I need a mount on the spine of a waiter robot for its rear covers and its operating console. The spine is a 40 mm square steel tube in a welded frame.

Datum: the spine's rear face, on the midline, level with the lower screws. All screws are M4, come from behind and meet a face 63 mm behind the datum: two at 35 mm each side of the midline at height 0, and two at 21 mm each side at height 157 mm. Two level bars, 24 mm high and 3 mm thick, cross the spine's rear face at heights −1 and 59 mm and stick out on both sides. Leave them room.

The console's stop button sits at height 169 mm, 68 mm to one side; reckon with a 100 N slap. The covers come off and on for years. Yearly number: 150.

The crossing bars rule out a box, so this is a channel that is open at both sides. It is laser-cut from 3 mm mild steel and bent twice. The face is 100 mm wide, and the legs at top and bottom run 63 mm forward to the spine, where they are welded. The bars pass between them.

The channel is 201 mm tall. Its upper leg lies at 176 to 179 mm, just above the stop button, so a slap runs along the leg into the spine. The button's offset adds a twist of 100 N × 68 mm = 6.8 N m, which the leg takes in its own plane, where it is stiff.

In 3 mm sheet an M4 screw finds only four threads, too few for covers that keep coming off. The four holes are 5.4 mm, for press-in nuts. A 113 × 70 mm window between the screw rows takes 0.18 kg out of the face. The strap is powder-coated with the frame.

CAD program (CadQuery, mm):

```python
"""Back strap. x runs up from its lower edge and z to the rear, from the inside of its face; the brief's datum lies at x = 22, z = -60.
The constants count heights from the floor."""

import cadquery as cq

BODY_X = 107  # the spine's axis, along the robot
CONSOLE_SCREW = (21, 972)
CLINCH = {4: 5.4, 5: 6.4}
SPINE = 40
STRAP_T = 3
TAB_HALF = 50
BLOCK_Y = 35  # lower screws, from the midline; next, the covers' fixing points: cover, front (-1) or rear (1), height, place of the frame's face along the robot
BLOCKS = {"Front hem block": ("skirt", -1, 303, -181), "Front waist block": ("skirt", -1, 560, -112), "Front hip block": ("torso", -1, 815, 5),
          "Chest block": ("torso", -1, 905, 5), "Rear hem block": ("skirt", 1, 295, 226), "Rear waist block": ("skirt", 1, 620, 222), "Rear hip block": ("torso", 1, 815, 190)}
BOTH = (-1, 1)


def window(xs, ys, radius, depth):
    return (
        cq.Workplane("XY", origin=((xs[0] + xs[1]) / 2, (ys[0] + ys[1]) / 2, 0))
        .rect(xs[1] - xs[0], ys[1] - ys[0])
        .extrude(depth)
        .edges("|Z")
        .fillet(radius)
    )


def strap(z0, z1, face, screws, d):
    """A bracket on the spine: z = 0 is the inside of its face, x runs up it from z0, and the legs stand on -z."""
    depth = abs(face - BODY_X) - SPINE / 2
    length = z1 - z0
    foot = STRAP_T - depth
    inside = (
        cq.Workplane("XY", origin=(STRAP_T, 0, foot))
        .box(length - 2 * STRAP_T, 2 * TAB_HALF, depth - STRAP_T, centered=(False, True, False))
        .edges("|Y and >Z")
        .fillet(STRAP_T)
    )
    holes = (
        cq.Workplane("XY")
        .pushPoints([(z - z0, s * y) for y, z in screws for s in BOTH])
        .circle(d / 2)
        .extrude(STRAP_T)
    )
    return (
        cq.Workplane("XY", origin=(0, 0, foot))
        .box(length, 2 * TAB_HALF, depth, centered=(False, True, False))
        .edges("|Y and >Z")
        .fillet(2 * STRAP_T)
        .cut(inside)
        .cut(holes)
    )


STRAP_Z, STRAP_EDGE = BLOCKS["Front hip block"][2] - 22, 22

result = strap(
    STRAP_Z,
    CONSOLE_SCREW[1] + STRAP_EDGE,
    BLOCKS["Rear hip block"][3],
    [(BLOCK_Y, STRAP_Z + STRAP_EDGE), CONSOLE_SCREW],
    CLINCH[4],
).cut(window((2 * STRAP_EDGE, CONSOLE_SCREW[1] - STRAP_Z - STRAP_EDGE), (-BLOCK_Y, BLOCK_Y), 10, STRAP_T))
```
